- Carries accelerator and brake in the footwell of a car body used as a simulator cabin.
- Datum: the middle of the plate; x points forward.
- Each pedal has a base of 200 × 90 mm, 5 mm thick, with four 6.6 mm holes, 170 mm apart along x and 70 mm across. The pedals' middle lines are 60 mm to each side.
- The car's floor is 20 mm thick there, with four 9 mm holes, 200 mm apart along x and 265 mm across. It can be reached from below.
- Pedals and plate are put together on the bench and go in through the driver's window as one unit.
- In an emergency stop a foot presses with 1 kN, 210 mm from the pedal's pivot.
- Two a year.

Because the unit is built on the bench, the pedals have to hold to the plate without nuts beneath, which would keep it off the floor. So the plate has eight M6 threads of its own, and its thickness follows from them: 8 mm holds 7 mm of each M6 × 12 screw, or 1.2 diameters. A hard stop puts 210 N m on one pedal. Over the 170 mm between its screws that is 1.2 kN, or 0.6 kN a screw, which M6 in steel carries easily.

S235 plate, cut by laser, tapped and painted, does the job. At 240 × 300 mm it reaches 20 mm past the pedals at front and rear and 45 mm at the sides. There the four 9 mm holes lie clear of the pedal bases, so the floor bolts can be tightened with the pedals fitted. The corners are rounded to 15 mm.

The part in OpenSCAD (millimetres):

```openscad
// Pedal plate.

$fn = 96;

M8_CLEARANCE = 9;
PEDAL_PLATE = [240, 300, 8];
PEDAL_PLATE_PITCH = [200, 265];
PEDAL_Y = [-60, 60];
PEDAL_PITCH = [170, 70];

function corner_holes(pitch) =
    [for (x = [-1, 1], y = [-1, 1]) [x * pitch[0] / 2, y * pitch[1] / 2]];

PEDAL_HOLES = corner_holes(PEDAL_PITCH);
PEDAL_PLATE_HOLES = corner_holes(PEDAL_PLATE_PITCH);
PEDAL_TAPS = [for (side = PEDAL_Y, p = PEDAL_HOLES) [p[0], side + p[1]]];

eps = 0.01;

module holed_plate(length, width, thick, holes, d, corner = 5) {
    linear_extrude(thick)
        difference() {
            offset(r = corner)
                square([length - 2 * corner, width - 2 * corner], center = true);
            for (p = holes)
                translate(p) circle(d = d);
        }
}

difference() {
    holed_plate(PEDAL_PLATE[0], PEDAL_PLATE[1], PEDAL_PLATE[2],
                PEDAL_PLATE_HOLES, M8_CLEARANCE, 15);
    for (p = PEDAL_TAPS)
        translate([p[0], p[1], -eps])
            cylinder(r = 3, h = PEDAL_PLATE[2] + 2 * eps);  // M6
}
```
